- Needed: 3,000 a year, to close a servo motor's rear end and carry its rear bearing, resolver and signal connector.
- Datum: the housing's rear end, z rearward. The housing is 145 square over its fins (eight grooves a side, pitch 7), bore 123, with a 4 mm dowel at (30, -61).
- Four M8 x 200 tie bolts on radius 77 at 45°, tips at z = -187, with 2 mm washers.
- Bearing 52 x 15 from z = -2. It must slide as the shaft grows; a wave spring behind it works in a 2.5 mm gap. Load 270 N.
- Resolver stator: 52.4 across for 13.3 mm from z = 22, turned to zero, then clamped by a ring with two M4 screws at radius 33.
- Connector: 36 square, four M3 at 30 pitch, seated 62 above the axis at z = 27.
- Cover at z = 49: four M4 on radius 57.5 at 45°.
- Two thermistor wires pass 41 above the axis.
- Splashes and dust, IP64.

Bearing and resolver must share one axis, so both seats belong in one hub, bored in one piece. I gravity cast the shield in A356 with four slides for the finned sides, and turn it from both ends.

The bearing seat is 52.03 mm, free enough to slide, and ends in a shoulder at z = 15.5 for the spring. The resolver pocket is 13 deep. The stator's 13.3 mm step therefore stands 0.3 proud, and the clamp ring presses on it and not on the hub. A 4.5 mm web carries the hub and has a 7 mm hole for the thermistor's grommet.

The tie bolt lugs are spot-faced at z = 11, which is where 200 mm bolts with 2 mm washers end up. On top, a flat milled 49 wide seats the connector over a 20 mm hole. The front register, 122.96 mm, has a groove for an O-ring.

The part in FreeCAD (millimetres):

```python
"""Rear shield."""

import math
import FreeCAD as App
import Part
from FreeCAD import Vector

FLANGE = 145
FRONT_L = 57
HOUSING_L = 171
REAR_L = 49
REAR_AT = FRONT_L + HOUSING_L
TUBE_R = 66
FIN_TOP, FIN_PITCH, GROOVES, GROOVE_W = 72.5, 7, 8, 3.8
CAST_GROOVE_DEPTH = 10.5
FIN_DRAFT = 3
FIN_DROP = 6.5  # the fins sink by this toward the rear
RIB_EDGE, CHANNEL_FLOOR = 33.5, 54
LIP_IN, LIP_OUT, LIP_TOP, LIP_GROOVE, CORNER_FACE = 44.5, 52, 72, 2, 67
TIE_R = 77
TIE_HOLE = 9
TIE_SPOT = 14
REAR_LUG = 11
REAR_REGISTER = 123
REGISTER_L = 4.5
REGISTER_PLAY = 0.04
RING_GROOVE_W = 2.1
RING_GROOVE_DEPTH = 1.25
RING_GROOVE_AT = 1.1
DOWEL_D = 4
DOWEL_DEPTH = 6
DOWEL_AT = (30, -61)
DOWEL_PLAY = 0.2
STOCK, LEAD_IN = 1.2, 0.5
REAR_BEARING, REAR_BEARING_AT = (25, 52, 15), 226  # 6205, floating
FLOAT_PLAY = 0.03
SPRING_GAP = 2.5
RESOLVER_D = 52.4
RESOLVER_AT = 250
RESOLVER_SEAT_L = 13
CLAMP_SCREW_R = 33
REAR_HUB_R, REAR_HUB_BORE, WEB_AT, WEB_T = 31, 41, 6, 4.5
SENSOR_HOLE_D, SENSOR_HOLE_AT = 7, (0, 41)
COVER_W = 108
COVER_D = 129
COVER_SCREW_R = 57.5
ROOM_W = 100
ROOM_D = 120
ROOM_BOSS = 5
CONNECTOR_AT, CONNECTOR_PAD, CONNECTOR_PAD_W, PAD_START, CONNECTOR_HOLE = 255, 62, 49, 8, 20
CONNECTOR_BASE = 36
CONNECTOR_PITCH = 30
THREAD_PITCH = {3: 0.5, 4: 0.7, 5: 0.8, 6: 1, 8: 1.25, 10: 1.5}
COVER_THREAD_L, CLAMP_THREAD_L, CONNECTOR_THREAD_L = 10, 10, 7.5
X, Y, Z = Vector(1, 0, 0), Vector(0, 1, 0), Vector(0, 0, 1)


def tan(degrees):
    return math.tan(math.radians(degrees))


def polar(r, degrees):
    return r * math.cos(math.radians(degrees)), r * math.sin(math.radians(degrees))


def corners(length, width):
    return [(sx * length / 2, sy * width / 2) for sx, sy in ((1, 1), (-1, 1), (-1, -1), (1, -1))]


def mirrored(points):
    """A half outline followed by its mirror image about the second axis."""
    return points + [(-p[0], *p[1:]) for p in reversed(points)]


def diagonals(r):
    return [polar(r, 45 + 90 * k) for k in range(4)]


def quarter_turns(shape):
    return [shape.rotated(Vector(), Z, 90 * k) for k in range(4)]


def outline(points, origin=Vector(), x_dir=X, y_dir=Y):
    """A face through points (u, v), or (u, v, corner radius)."""
    spots = [origin + x_dir * p[0] + y_dir * p[1] for p in points]
    bends = []
    for i, spot in enumerate(spots):
        if len(points[i]) < 3:
            bends.append((spot, None, spot))
            continue
        radius = points[i][2]
        before = (spots[i - 1] - spot).normalize()
        after = (spots[(i + 1) % len(spots)] - spot).normalize()
        half = before.getAngle(after) / 2
        reach = radius / math.tan(half)
        middle = spot + (before + after).normalize() * (radius / math.sin(half) - radius)
        bends.append((spot + before * reach, middle, spot + after * reach))
    edges = []
    for i, (start, middle, end) in enumerate(bends):
        if middle is not None:
            edges.append(Part.Arc(start, middle, end).toShape())
        edges.append(Part.LineSegment(end, bends[(i + 1) % len(bends)][0]).toShape())
    return Part.Face(Part.Wire(edges))


def turned(points):
    """A half section (radius, z), revolved about Z."""
    return outline(points, y_dir=Z).revolve(Vector(), Z, 360)


def tap_drill(d):
    return d - THREAD_PITCH[d]


def drill_depth(d, thread_l):
    return thread_l + 1.6 * THREAD_PITCH[d]


def blind_hole(d, depth, point=140):
    """A hole that runs down from z = 0: a thread, the drilled core and its point."""
    core, core_depth = tap_drill(d), drill_depth(d, depth)
    return turned([(0, 0), (d / 2, 0), (d / 2, -depth), (core / 2, -depth), (core / 2, -core_depth), (0, -core_depth - core / 2 / tan(point / 2))])


def dowel_hole():
    """In a shield: the register centres, and the dowel only clocks."""
    r, depth = (DOWEL_D + DOWEL_PLAY) / 2, DOWEL_DEPTH + 1
    return turned([(0, 0), (r, 0), (r, -depth), (0, -depth - r * tan(31))])


def fin_points(depth, foot=44):
    """One side's fins between two heavy ribs, in order from right to left."""
    lean = tan(FIN_DRAFT)
    half = [(RIB_EDGE + (FIN_TOP - foot) * tan(2), foot), (RIB_EDGE, FIN_TOP, 1)]
    for k in range(GROOVES // 2):
        x, top, root = (GROOVES / 2 - 0.5 - k) * FIN_PITCH, GROOVE_W / 2, GROOVE_W / 2 - depth * lean
        half += [(x + top, FIN_TOP, 1), (x + root, FIN_TOP - depth, 1), (x - root, FIN_TOP - depth, 1), (x - top, FIN_TOP, 1)]
    return mirrored(half)


def corner_points():
    """A corner rib: a slanted face between two lips, on a foot that floors the channels beside it."""
    half = [(RIB_EDGE - 2, CHANNEL_FLOOR - 2), (RIB_EDGE - 2, CHANNEL_FLOOR), (LIP_IN - (LIP_TOP - CHANNEL_FLOOR) * tan(2), CHANNEL_FLOOR, 2), (LIP_IN, LIP_TOP, 1), (LIP_OUT, LIP_TOP, 1),
            (LIP_OUT + 0.3, CORNER_FACE + LIP_GROOVE - 0.3, 1)]
    return half + [(p[1], p[0], *p[2:]) for p in reversed(half)]


def shield_fins(start, joint, end):
    """One side's cast fins, from z = start to end; they meet the housing's at z = joint and sink away from it."""
    sink = -FIN_DROP / (end - joint)
    way = Vector(0, sink * (end - start), end - start)
    return outline(fin_points(CAST_GROOVE_DEPTH), Vector(0, sink * (start - joint), start)).extrude(way)


def shield_lug(profile):
    """A corner lug: the corner rib's outline, cut to a side view (distance along the diagonal, z)."""
    rib = outline(corner_points(), Vector(0, 0, -FRONT_L)).extrude(Vector(0, 0, 2 * FRONT_L))
    across = Vector(1, -1, 0).normalize() * RIB_EDGE
    side = outline(profile, across * -1, Vector(1, 1, 0).normalize(), Z).extrude(across * 2)
    return rib.common(side)


def register_profile(d, face, way):
    """A shield's joint face and register with its O-ring groove, from the rim in; way is the side that it stands on."""
    r, root = (d - REGISTER_PLAY) / 2, d / 2 - RING_GROOVE_DEPTH
    steps = [(FLANGE, 0), (r, 0), (r, RING_GROOVE_AT), (root, RING_GROOVE_AT), (root, RING_GROOVE_AT + RING_GROOVE_W), (r, RING_GROOVE_AT + RING_GROOVE_W),
             (r, REGISTER_L - LEAD_IN), (r - LEAD_IN, REGISTER_L)]
    return [(radius, face + way * z) for radius, z in steps]


def bend(centre, r, a, b):
    """Start, middle and end of an arc between the unit directions a and b."""
    return [centre + a * r, centre + (a + b).normalize() * r, centre + b * r]


def clipped_square(width, d, boss, z):
    """The outline of the room under the cover: a square cut by a circle, less the screw bosses."""
    h, r = width / 2, d / 2
    # one quarter, with its diagonal along x: a side of the square, then the corner with its boss
    normal, along = Vector(1, -1, 0).normalize(), Vector(1, 1, 0).normalize()
    reach = math.sqrt((r - 8) ** 2 - (h - 8) ** 2)
    centre = normal * (h - 8) + along * reach
    corner = bend(centre, 8, normal, Vector(centre).normalize())
    centre = Vector(math.sqrt((r - 1.5) ** 2 - (boss + 1.5) ** 2), -boss - 1.5, 0)
    edge = bend(centre, 1.5, Vector(centre).normalize(), Y)
    nose = bend(Vector(COVER_SCREW_R - 1, -1, 0), boss - 1, Vector(0, -1, 0), Vector(-1, 0, 0))
    half = corner + [(corner[-1] + edge[0]).normalize() * r] + edge + [None] + nose
    path = [normal * h - along * reach, None] + half + [None]
    path += [None if p is None else Vector(p.x, -p.y, 0) for p in reversed(half)]
    quarter = []
    for start, middle, end in zip(path[0::2], path[1::2], path[2::2]):
        curve = Part.LineSegment(start, end) if middle is None else Part.Arc(start, middle, end)
        quarter.append(curve.toShape())
    wire = Part.Wire([e.rotated(Vector(), Z, 45 + 90 * k) for k in range(4) for e in quarter])
    return wire.translated(Vector(0, 0, z))


def slot(length, r, z):
    """The outline of a slot along x, length between its centres."""
    x = length / 2
    a, b, c, d = Vector(x, -r, z), Vector(x, r, z), Vector(-x, r, z), Vector(-x, -r, z)
    return Part.Wire([
        Part.Arc(a, Vector(x + r, 0, z), b).toShape(), Part.LineSegment(b, c).toShape(),
        Part.Arc(c, Vector(-x - r, 0, z), d).toShape(), Part.LineSegment(d, a).toShape()])


SPRING_SEAT = REAR_BEARING_AT + REAR_BEARING[2] + SPRING_GAP - REAR_AT
RESOLVER_SEAT = RESOLVER_AT - REAR_AT
REAR_HUB_END = RESOLVER_SEAT + RESOLVER_SEAT_L
REAR_SEAT = [  # the bearing floats in it
    (REAR_BEARING[1] / 2 + LEAD_IN, -REGISTER_L), ((REAR_BEARING[1] + FLOAT_PLAY) / 2, 1 - REGISTER_L), ((REAR_BEARING[1] + FLOAT_PLAY) / 2, SPRING_SEAT), (REAR_HUB_BORE / 2, SPRING_SEAT),
    (REAR_HUB_BORE / 2, RESOLVER_SEAT)]
RESOLVER_POCKET = [
    (RESOLVER_D / 2 + 0.02, RESOLVER_SEAT), (RESOLVER_D / 2 + 0.02, REAR_HUB_END - LEAD_IN), (RESOLVER_D / 2 + LEAD_IN, REAR_HUB_END)]
CLAMP_SCREWS = [(CLAMP_SCREW_R, 0), (-CLAMP_SCREW_R, 0)]
CONNECTOR_SCREWS = [(x, CONNECTOR_AT - REAR_AT + z) for x, z in corners(CONNECTOR_PITCH, CONNECTOR_PITCH)]


def rear_hollows():
    """What the two die halves and the top slide keep free: the room ahead of the web, the bore, the resolver's room, and the start of the connector's hole."""
    nose, end, floor, hub_end = -REGISTER_L - STOCK, REAR_L + STOCK, WEB_AT + WEB_T, REAR_HUB_END + STOCK
    lean, seat, pocket, waist = (end - floor) * tan(2), *(d / 2 - STOCK for d in (REAR_BEARING[1], RESOLVER_D, REAR_HUB_BORE))
    room = Part.makeLoft([clipped_square(ROOM_W - 2 * lean, ROOM_D - 2 * lean, ROOM_BOSS + lean, floor), clipped_square(ROOM_W, ROOM_D, ROOM_BOSS, end)], True, True)
    hub = turned([(0, floor), (REAR_HUB_R + 3, floor), (REAR_HUB_R + 0.2, floor + 2.5, 2), (REAR_HUB_R - 0.7, hub_end), (0, hub_end)])
    screw_bosses = Part.makeLoft([slot(2 * CLAMP_SCREW_R, 5, floor), slot(2 * CLAMP_SCREW_R, 5 - (hub_end - floor) * tan(2), hub_end)], True, True)
    # cored by the top slide
    connector = Part.makeCone(CONNECTOR_HOLE / 2 - STOCK, CONNECTOR_HOLE / 2 - STOCK - 0.6, 10, Vector(0, CONNECTOR_PAD + STOCK, CONNECTOR_AT - REAR_AT), Vector(0, -1, 0))
    ring = turned([(REAR_HUB_R - 0.6, nose), (REAR_HUB_R, WEB_AT, 2), (57, WEB_AT, 2), (57.6, nose)])
    bore = turned([(0, nose), (seat, nose), (seat - 0.8, SPRING_SEAT - STOCK), (waist, SPRING_SEAT - STOCK), (waist - 0.4, RESOLVER_SEAT + STOCK),
                   (pocket - 0.6, RESOLVER_SEAT + STOCK), (pocket, hub_end), (0, hub_end)])
    return room.cut(hub).cut(screw_bosses).fuse([connector, ring, bore]).removeSplitter()


def rear_casting():
    """The rear shield as it leaves the die, with stock on its faces and seats."""
    joint, nose, end, register, lug = -STOCK, -REGISTER_L - STOCK, REAR_L + STOCK, REAR_REGISTER / 2 + STOCK, REAR_LUG + STOCK + 0.3
    shield = Part.makeCone(TUBE_R - 0.5, COVER_D / 2 + 0.3, end - joint, Vector(0, 0, joint))
    # flats under the fins
    flat = Part.makeBox(20, 2 * RIB_EDGE, end - joint, Vector(COVER_W / 2 + 0.8, -RIB_EDGE, joint))
    shield = shield.cut(quarter_turns(flat))
    shield = shield.fuse(turned([(0, nose), (register - 0.25, nose), (register, joint), (TUBE_R, joint), (TUBE_R, 2.5), (57, 6.5), (0, 6.5)])).removeSplitter()
    corner = shield_lug([(56, joint), (89, joint), (89, 0), (TIE_R + 7.5, lug - 0.3), (TUBE_R + 2, lug + 0.3), (60, lug + 6), (56, lug + 6)])
    shield = shield.fuse(quarter_turns(corner)).removeSplitter()
    shield = shield.fuse(quarter_turns(shield_fins(joint, 0, end))).removeSplitter()

    # the connector's pad joins the thin fins, which are level with it
    length, width, grow = (GROOVES - 2) * FIN_PITCH, CONNECTOR_BASE + 1, 12 * tan(3)
    top = Vector(0, CONNECTOR_PAD + STOCK, CONNECTOR_AT - REAR_AT)
    face = outline([(x, z, 0.8) for x, z in corners(length, width)], top, X, Z)
    foot = outline([(x, z, 0.8 + grow) for x, z in corners(length + 2 * grow, width + 2 * grow)], top - Y * 12, X, Z)
    shield = shield.fuse(Part.makeLoft([face.OuterWire, foot.OuterWire], True, True)).removeSplitter()
    pocket = [(CONNECTOR_PAD + STOCK, PAD_START - 1), (FIN_TOP + 1, PAD_START - 2), (FIN_TOP + 1, end), (CONNECTOR_PAD + STOCK, end)]
    shield = shield.cut(outline(pocket, Vector(-CONNECTOR_PAD_W / 2, 0, 0), Y, Z).extrude(Vector(CONNECTOR_PAD_W, 0, 0)))
    return shield.cut(rear_hollows()).removeSplitter()


turning = [
    turned([*register_profile(REAR_REGISTER, 0, -1), (0, -REGISTER_L), (0, -10), (FLANGE, -10)]),
    turned([(0, -REGISTER_L), *REAR_SEAT, *RESOLVER_POCKET, (CLAMP_SCREW_R + 7, REAR_HUB_END), (CLAMP_SCREW_R + 7, REAR_L), (FLANGE, REAR_L), (FLANGE, REAR_L + 5), (0, REAR_L + 5)])]

holes = []
for x, y in diagonals(TIE_R):
    holes.append(Part.makeCylinder(TIE_HOLE / 2, 2 * REAR_LUG + 1, Vector(x, y, -0.5)))
    holes.append(Part.makeCylinder(TIE_SPOT / 2, 4, Vector(x, y, REAR_LUG)))
holes.append(Part.makeCylinder(SENSOR_HOLE_D / 2, 2 * WEB_T, Vector(*SENSOR_HOLE_AT, WEB_AT - WEB_T / 2)))
for x, z in CONNECTOR_SCREWS:
    holes.append(blind_hole(3, CONNECTOR_THREAD_L).rotated(Vector(), X, -90).translated(Vector(x, CONNECTOR_PAD, z)))
for x, y in diagonals(COVER_SCREW_R):
    holes.append(blind_hole(4, COVER_THREAD_L).translated(Vector(x, y, REAR_L)))
for x, y in CLAMP_SCREWS:
    holes.append(blind_hole(4, CLAMP_THREAD_L).translated(Vector(x, y, REAR_HUB_END)))
holes.append(dowel_hole().rotated(Vector(), X, 180).translated(Vector(*DOWEL_AT, 0)))

pad = outline([(x, z, 3) for x, z in corners(CONNECTOR_PAD_W, REAR_L)], Vector(0, CONNECTOR_PAD, PAD_START + REAR_L / 2), X, Z).extrude(Vector(0, STOCK + 0.5, 0))
connector_hole = Part.makeCylinder(CONNECTOR_HOLE / 2, 36, Vector(0, CONNECTOR_PAD - 18, CONNECTOR_AT - REAR_AT), Y)

result = rear_casting().cut(turning).cut(pad).cut(connector_hole).cut(holes).removeSplitter()
Part.show(result)
```
